Hand force reaches the shaft of a strap tensioner through this toothed wheel. The shaft has a square 10.88 mm across flats, with its corners turned to 13.95 mm. The wheel runs in a lever slit 10 mm wide, and the nearest pawl eye leaves it 18.9 mm of radius. A drive pawl pushes on 6.6 mm of its width; two holding pawls, standing 10° apart so that they catch in turn, each bear on just under half of it. Pawl noses are rounded to 1.25 mm, with the rounding centred 16.8 mm from the axis. A 90° stroke, of which 6° is lost, should gain four whole teeth. Torque from the strap's tension is 32 N·m daily and 94 N·m at worst. Expect dust and light oil, and 3,000 pieces a year.

Four teeth in 84° and pawls 10° apart both lead to 18 teeth of 20°. Finer teeth would run back less, but a tooth half the size has twice the bending stress, and there is no room for that: 94 N·m at 16.8 mm is 5.6 kN, and one holding pawl takes it on 4.7 mm of width. I estimate 1600 to 1900 MPa at the root, close to the strength of the steel, so samples must be tested.

Everything else favours the root. The outside diameter is 36 mm, the working faces are radial, the gaps end in 1.3 mm radii, and the teeth are only about 2.45 mm deep. The width is 9.6 mm. At least 8 mm of metal remains between gaps and bore.

The square bore is 11 mm with 1 mm corners, which clear the shaft's edges. I turn, mill and broach the wheel from 42CrMo4 and harden it right through, to 52 HRC.

The part in OpenSCAD (millimetres):

```openscad
// Ratchet.

$fn = 96;

SIDE_PLAY = 0.2;
SQUARE_AF = 11;
SQUARE_R = 1;
RATCHET_TEETH = 18;
RATCHET_R = 18;
GAP_R = 16.8;
GAP_FILLET = 1.3;
TIP_LAND = 6.5;
TOOTH = 360 / RATCHET_TEETH;
FORK_GAP = 10;
LONG_FACE = 175;  // angle of the long pawl's working face
CLICK = 6;        // the lever's angle at which it takes the load
DRIVE_FACE = LONG_FACE - CLICK - 9 * TOOTH;
DROP_ROOM = 1;
eps = 0.01;

function polar(radius, angle) = radius * [cos(angle), sin(angle)];

RATCHET_W = FORK_GAP - 2 * SIDE_PLAY;

// Angle on the root fillet where the root of the gap runs into the back of the next tooth.
function gap_end() =
    let (d = polar(RATCHET_R, TOOTH - TIP_LAND) - [GAP_R, GAP_FILLET])
    atan2(d.y, d.x) + acos(GAP_FILLET / norm(d));

// Root of the gap beside the tooth face at this angle.
function gap_root(face) =
    let (out = gap_end(), steps = ceil($fn * (270 - out) / 360))
    [for (i = [0:steps])
        let (p = [GAP_R, GAP_FILLET] + polar(GAP_FILLET, 270 + (out - 270) * i / steps))
        polar(norm(p), face + atan2(p.y, p.x))];

module ratchet_outline() {
    faces = [for (k = [0:RATCHET_TEETH - 1]) DRIVE_FACE - DROP_ROOM + k * TOOTH];
    polygon([
        for (a = faces)
            each concat(
                [polar(RATCHET_R, a)],
                gap_root(a),
                [polar(RATCHET_R, a + TOOTH - TIP_LAND)]
            )
    ]);
}

module square_hole() {
    translate([0, 0, -eps])
        linear_extrude(RATCHET_W + 2 * eps)
            offset(r = SQUARE_R)
                offset(delta = -SQUARE_R)
                    square(SQUARE_AF, center = true);
}

module ratchet() {
    difference() {
        linear_extrude(RATCHET_W)
            ratchet_outline();
        square_hole();
    }
}

ratchet();
```
